Top and bottom of a small glass door need a cross member between two uprights that stand 205.5 mm apart and are 18 mm thick. Measured from the door's outer edge, each upright offers 6 x 30 dowels at 18 and 30 mm, in the middle of the thickness, set 12 mm deep in it. The pane's edge lies at 39 mm and must be overlapped by 6 mm; behind a front lip, its rubber channel takes 6 mm of depth and a bead another 6 mm, and the bead is held by 20 mm brads driven towards the outer edge. With two members to a door and two doors to a cabinet, the yearly need is 12,000.

I make it from the same kind of stock as a door's upright would be, beech 45 x 18 mm, so that the frame's faces line up and the small joints are in hard wood. It is sawn to 205.5 mm, with the grain along its length.

The rebate is 8 mm wide: 6 mm of overlap and 2 mm of play round the glass. It is 12 mm deep for channel and bead, and leaves a 6 mm lip. Because the member ends at the uprights, the rebate can run from end to end and be cut in long lengths before sawing.

Each end has two dowel holes, 19.5 mm deep; the inner one stays 4 mm clear of the rebate. The two 1 mm pilots for the brads are 60 mm from the middle, well short of the dowels.

The part in OpenSCAD (millimetres):

```openscad
// Door rail.

$fn = 96;

BOARD = 18; // square edges are sanded off by 0.4 before painting, and drawn sharp
MID = BOARD / 2;
BAY_X = 300; // half the centre opening
GAP = 3; // round each front
EASE = 1; // the chamfer on its edges
GLASS_W = BAY_X - 1.5 * GAP;
STILE = 45;
REBATE_W = 8;
REBATE_D = 12;
DOOR_RAIL_L = GLASS_W - 2 * STILE;
PANE_BEVEL = 18;
PANE_BEVEL_D = 1.5;
PANE_T = 4;
PANE_PLAY = 2;
GASKET_T = 1.5;
PANE_LAP = REBATE_W - PANE_PLAY;
GASKET_SLOT = PANE_T - PANE_BEVEL_D * (PANE_BEVEL - PANE_LAP) / PANE_BEVEL; // the channel grips the glass on its bevel, where it is thinner
BEAD_T = REBATE_D - GASKET_SLOT - 2 * GASKET_T;
BEAD_Y = MID - BEAD_T / 2;
BRAD_L = 20;
BRAD_PILOT = 1;
SHORT_BRADS = [-60, 60];
SMALL_DOWEL_D = 6;
DOWEL_L = 30;
DOWEL_FACE = 12; // the length in a board's face
STILE_DOWEL_Z = [18, 30]; // from the door's top and bottom

eps = 0.01;

// Stock of the glass doors' frames: along z, outer edge at x = 0, face to -y.
module frame_bar(length) {
    linear_extrude(height = length, center = true)
        polygon([
            [EASE, -MID],
            [STILE - EASE, -MID],
            [STILE, -MID + EASE],
            [STILE, MID],
            [0, MID],
            [0, -MID + EASE]
        ]);
}

module rebate() {
    translate([STILE, MID, 0])
        cube([2 * REBATE_W, 2 * REBATE_D, DOOR_RAIL_L + 2 * eps], center = true);
}

module edge_dowels() {
    depth = DOWEL_L - DOWEL_FACE + 1.5;
    for (x = STILE_DOWEL_Z)
        translate([x, 0, DOOR_RAIL_L / 2 - depth])
            cylinder(d = SMALL_DOWEL_D, h = depth + eps);
}

module brad_pilots() {
    for (z = SHORT_BRADS)
        translate([STILE - REBATE_W - BRAD_L / 2, BEAD_Y, z])
            rotate([0, 90, 0])
                cylinder(d = BRAD_PILOT, h = BRAD_L / 2 + eps);
}

module rail() {
    difference() {
        frame_bar(DOOR_RAIL_L);
        rebate();
        edge_dowels();
        mirror([0, 0, 1]) edge_dowels();
        brad_pilots();
    }
}

rail();
```
